A seal between a wrist housing and its plastic service cover, on a welding robot that gets hosed down (IP66).

- Both faces are flat, with an elliptical outline of 111.2 × 81 mm. Nothing may show outside it. Between the screws the cover's edge is narrow: 2.8 mm wide at the ends of the ellipse and 2.1 mm at its sides.
- Four screws sit at ±42.5 mm along and ±20 mm across. Round each, the cover has a collar 4.9 mm in diameter and 1 mm high, which sets the gap between the faces.
- The cover is thin plastic and bends between its screws, so the seal must close with little force.
- Boards are lifted out through the opening: keep an ellipse of 100 × 70 mm free, except near the screws.
- The cover comes off for service and goes back on.
- 450 a year.

The gap is fixed at 1 mm and the cover is flexible, so solid rubber would push it open between the screws. Soft foam sheet, 1.5 mm thick, is squeezed by a third and follows the cover. Closed cells are needed, or it would soak up water. A flat outline like this is simply cut from sheet.

The outer edge is an ellipse of 110 × 79.8 mm, 0.6 mm inside the faces all round, so it does not show. The web is 3.8 mm wide, which leaves an opening of 102.4 × 72.2 mm. The cover's edge squeezes only the outer part of it, 2.2 mm at the ends and 1.5 mm at the sides; the rest just lies on the housing and does not seal. That is narrow for a hose jet, and not yet proven: a closed joint must pass the IP66 jet test before the series is cut. If it leaks, the cover needs a wider edge.

At each screw the web widens into a pad 9 mm across that runs out to the rim. Its 4.9 mm hole fits round the cover's collar. So foam surrounds every screw and water cannot creep in along the thread, and the four collars hold the gasket in place while the cover is put on.

The model, in build123d:

```python
"""Small gasket."""

import math
from functools import cache
from build123d import *

class Sizes:
    """The named sizes of one kind of joint."""

    def __init__(self, **sizes):
        vars(self).update(sizes)


CLEAR = {1.6: 1.8, 2: 2.4, 2.5: 2.9, 3: 3.4, 4: 4.5, 5: 5.5, 6: 6.6, 8: 9, 16: 17.5}
BOARD = 1.6
BAND = 1.5
GASKET = 1.5
POCKET_FLOOR = 1  # under a brake spring
BUSH = (3.5, 3, 2.5)
SPACER = 2
PILLAR = 8
MAGNET = (20, 33.5, 1.5)
SENSOR_GAP = 1.4
ENCODER_HUB, ENCODER_HUB_LIP = (23, 4.3), 1
GASKET_WEB = 4
STOP_WALL = 1
LARGE = Sizes(
    name="Large", d=128, wall=6, blend=65, seam=15, opening=(78.8, 60.4),
    cap_wall=2.5, cap_screw=3, cap_holes=(53, 32), cap_grip=5, cap_pocket=8.5, cap_boss=9,
    spigot=116, rim=88, radial=5, radials=12, radial_length=12, key=(4, 10), seal=124,
    gear_flange=8, ring=15, hood_plate=7.5, floor=6, out_screw=5, out_screws=12, out_length=12, dowel=5,
    motor=90, pilot_long=3, nose=48, bulkhead=5, ties=83, tie=4, notch=12, lead_groove=4.5,
    stator=76, rotor_bore=28, shaft_bore=19, hub_bore=24,
    cam_flange=50, cam_flange_width=4, cam_pilot=30, cam_circle=42, cam_screw=3, cam_length=8,
    front_bearing=("6806", 30, 42, 7), rear_bearing=("6805", 25, 37, 7), tube_bearing=("6803", 17, 26, 5),
    shaft_seal=(30, 37, 4), tube_seal=(18, 24, 4), snap_ring=(33.6, 38.2, 1.5),
    tube=18, tube_bore=14, plate_floor=4, plate_bore=76, cone=(36, 37.4), cone_ring=3.5, brake_ring=52, star=72, tooth=4,
    brake_circle=44, brake_holes=8, brake_screw=2.5, brake_length=10, star_gap=3, support=3, support_bore=50,
    spring=Sizes(wire=0.7, outer=4.4, coils=4.5, free=7.8, fitted=5.8),  # 10.7 N/mm, 21.5 N
    solenoid=(16, 18), solenoid_at=33, solenoid_thread=12, plunger=6, knob=9,
    pillars=33, encoder_board=75, driver_board=90, reliefs=[(37, 16, 43), (37, 16, -43)],  # in the driver board's edge, round the cap screws' bosses
    nudge=4.2, loop=27, bundle=4.2,  # a board's first shift, the bus loop's height and the bus's diameter
    cut=dict(motor=62, lead=105, link=125, encoders=40, brake=20, tube=56, branch=92, tube_signal=45, branch_signal=108, wrist=46),  # free lengths
    sensor_plug=30, plugs=dict(tube=(4, -21), branch=(4, 20), tube_signal=(-8, -23), branch_signal=(-3.5, 21), wrist=(-13, -14), motor=(30.5, 0), encoder=(-4, -35), brake=(-17.5, 0)),
)
SMALL = Sizes(
    name="Small", d=84, wall=4.5, blend=46, seam=4, opening=(55.6, 40.5),
    cap_wall=2, cap_screw=2.5, cap_holes=(42.5, 20), cap_grip=3.5, cap_pocket=6, cap_boss=7.5,
    spigot=74, rim=55, radial=4, radials=8, radial_length=8, key=(3, 8), seal=80,
    gear_flange=6, ring=10.5, hood_plate=5.5, floor=4, out_screw=3, out_screws=8, out_length=8, dowel=3,
    motor=62, pilot_long=2.5, nose=30, bulkhead=3.5, ties=56, tie=3, notch=10, lead_groove=3,
    stator=50, rotor_bore=16, shaft_bore=12, hub_bore=14.5,
    cam_flange=30, cam_flange_width=2.5, cam_pilot=19.5, cam_circle=24, cam_screw=2, cam_length=5,
    front_bearing=("6803", 17, 26, 5), rear_bearing=("6802", 15, 24, 5), tube_bearing=("6700", 10, 15, 4),
    shaft_seal=(17, 23, 3), tube_seal=(11, 17, 4), snap_ring=(21.3, 24.8, 1),
    tube=11, tube_bore=8, plate_floor=3, plate_bore=51, cone=(22, 23), cone_ring=2.5, brake_ring=34.5, star=49, tooth=3,
    brake_circle=28.5, brake_holes=4, brake_screw=1.6, brake_length=8, star_gap=2.5, support=2.5, support_bore=35,
    spring=Sizes(wire=0.5, outer=3, coils=3.5, free=4.6, fitted=3.5),  # 11.6 N/mm, 12.8 N
    solenoid=(11, 14), solenoid_at=23, solenoid_thread=8, plunger=4, knob=7,
    pillars=21, encoder_board=49.5, driver_board=61, reliefs=[],
    nudge=1, loop=21, bundle=2.6,
    cut=dict(motor=65, lead=95, link=105, encoders=35, brake=20, tube=31, branch=70, tube_signal=29, branch_signal=79),
    sensor_plug=20.8, plugs=dict(tube=(3.5, -13), branch=(3, 12), tube_signal=(-4.5, -12), branch_signal=(-6, 12.5), motor=(24.8, 0), encoder=(-3, -25), brake=(-12, 0)),
)
for f in (LARGE, SMALL):
    f.r = f.d / 2
    f.sleeve = f.d - 2 * BAND
    f.collar, f.seam_ring = f.spigot - 10, f.spigot - 8
    f.groove = f.seam_ring + 0.4  # the O-ring is stretched over the groove's inner wall, and stays there upside down
    f.peak = -f.plate_floor - f.cone_ring - 1  # ridge of the double cone
    f.star_back = f.peak - 0.5 - f.cone_ring
    f.preload_back = f.peak + 0.2
    f.spring_back = f.star_back + f.cone_ring - POCKET_FLOOR - f.spring.fitted
    f.plate_back = f.star_back - f.star_gap
    f.support_back = f.plate_back - f.support
    f.shaft_end = f.peak - 1
    f.tube_seat = f.shaft_end - 1
    f.encoder_at = f.support_back - SPACER
    f.motor_ring_at = f.encoder_at + SENSOR_GAP  # the two rings face the board from opposite sides
    f.output_ring_at = f.encoder_at - BOARD - SENSOR_GAP - MAGNET[2]
    f.tube_end = f.output_ring_at - ENCODER_HUB[1] + ENCODER_HUB_LIP
    f.board_bore, f.hub_boss = f.tube_bearing[1] + 1.5, f.tube_bearing[1] + 6
    f.bush = f.tube_bore + 2 * BUSH[0]
    f.liner = f.tube_bore - 0.2  # of the plastic at both ends of the cable tube, so that no wire touches a metal edge
    f.post_at = f.tube_bore / 2 - 0.7
    f.tie_at = f.post_at - f.bundle / 2
    f.driver_at = f.encoder_at - BOARD - PILLAR


def polar(r, angle, z=0):
    return (r * math.cos(math.radians(angle)), r * math.sin(math.radians(angle)), z)


def cap_spots(f):
    """The cap screws on the seam plane."""
    u, v = f.cap_holes
    return [(-u, -v), (-u, v), (u, -v), (u, v)]


def outward(u, v):
    """The way from a cap screw to the nearest wall."""
    return math.degrees(math.atan2(2 * v, u))


def gasket_outline(f):
    with BuildSketch() as outline:
        Ellipse(*(half - 0.4 for half in f.opening))
        Ellipse(*(half - 0.4 - GASKET_WEB for half in f.opening), mode=Mode.SUBTRACT)
        for u, v in cap_spots(f):
            with Locations(Vector(u, v) + Vector(polar(5, outward(u, v)))):
                SlotCenterToCenter(10, f.cap_screw + 6.5, rotation=outward(u, v))
        Ellipse(*(half - 0.6 for half in f.opening), mode=Mode.INTERSECT)
        with Locations(*cap_spots(f)):
            Circle(CLEAR[f.cap_screw] / 2 + STOP_WALL, mode=Mode.SUBTRACT)
    return outline.sketch


def gasket(f):
    with BuildPart() as part:
        extrude(gasket_outline(f), GASKET)
    return part.part


@cache
def make_small_gasket():
    return gasket(SMALL)


result = make_small_gasket()
```
